Two of these close the ends of a servo rotor, one at each end of its magnets; that makes 12,000 a year.

1. The plate slides onto a shaft seat of at most 28.04 mm and lies against the iron stack. It has 5 mm of length. The front plate's outer face bears on a shaft collar 42 mm across.
2. Magnets, 24.5 to 28 mm in radius, end at the stack's face. The plate must cover them without shorting their field.
3. A glass band 0.4 mm thick is wound wet over the magnets and must run out onto the plate. A ring 3 mm wide, with a bore of 54.86 mm, then goes over the band's edge.
4. The rotor passes through a 58 mm bore.
5. Balancing removes metal from the plate.
6. 3,500 rpm.

Steel against the magnets' ends would lead their field astray, so the plate is aluminium. 6061 also cuts cleanly for balancing. It is a plain ring, turned from tube, parted off and faced.

The inner edge has the magnets' own radius of 28 mm, so the band runs on without a step. From 0.5 to 1.5 mm the surface slopes down to 27 mm radius and then runs level. The band follows it down, and 0.4 mm of glass brings it to 54.8 mm across, just inside the ring's bore. The level part is 3 mm long and ends in a 0.5 mm chamfer; together they give the 3 mm ring its room.

The bore is 28.07 mm. It slides over the largest seat, 28.04 mm, with 0.03 mm to spare, and adhesive fills the gap. Chamfers of 0.5 mm on both ends of the bore let it start easily. About 13 mm of solid metal lies between bore and rim. On the rear plate the balancing cuts can use the face between the chamfers, 12 mm wide. On the front plate the collar covers the face out to 21 mm radius, so only the outer 5.5 mm, up to the chamfer, is left for them.

CAD program (CadQuery, mm):

```python
"""End plate. Closes the magnet rows, carries the bandage's edge and takes the balancing cuts."""

import cadquery as cq

LEAD = 0.5  # lead-in chamfers
ROTOR_SEAT = 28
PRESS = 0.04
CORE_R = 24.5
MAGNET_T = 3.5
PLATE_T, PLATE_RIM, PLATE_STEP_R = 5, 1.5, 27
PLATE_BORE = ROTOR_SEAT + PRESS + 0.03  # slides over the seat, and is bonded


def section(corners):
    """The half section (r, z) of a round piece."""
    return cq.Workplane("XZ").polyline(corners).close()


PLATE_OUTSIDE = [(CORE_R + MAGNET_T, 0), (CORE_R + MAGNET_T, PLATE_RIM - 1), (PLATE_STEP_R, PLATE_RIM), (PLATE_STEP_R, PLATE_T - LEAD), (PLATE_STEP_R - LEAD, PLATE_T)]
PLATE_INSIDE = [(PLATE_BORE / 2 + LEAD, PLATE_T), (PLATE_BORE / 2, PLATE_T - LEAD), (PLATE_BORE / 2, LEAD), (PLATE_BORE / 2 + LEAD, 0)]

plate = section(PLATE_OUTSIDE + PLATE_INSIDE).revolve(360, (0, 0, 0), (0, 1, 0))

result = plate
```
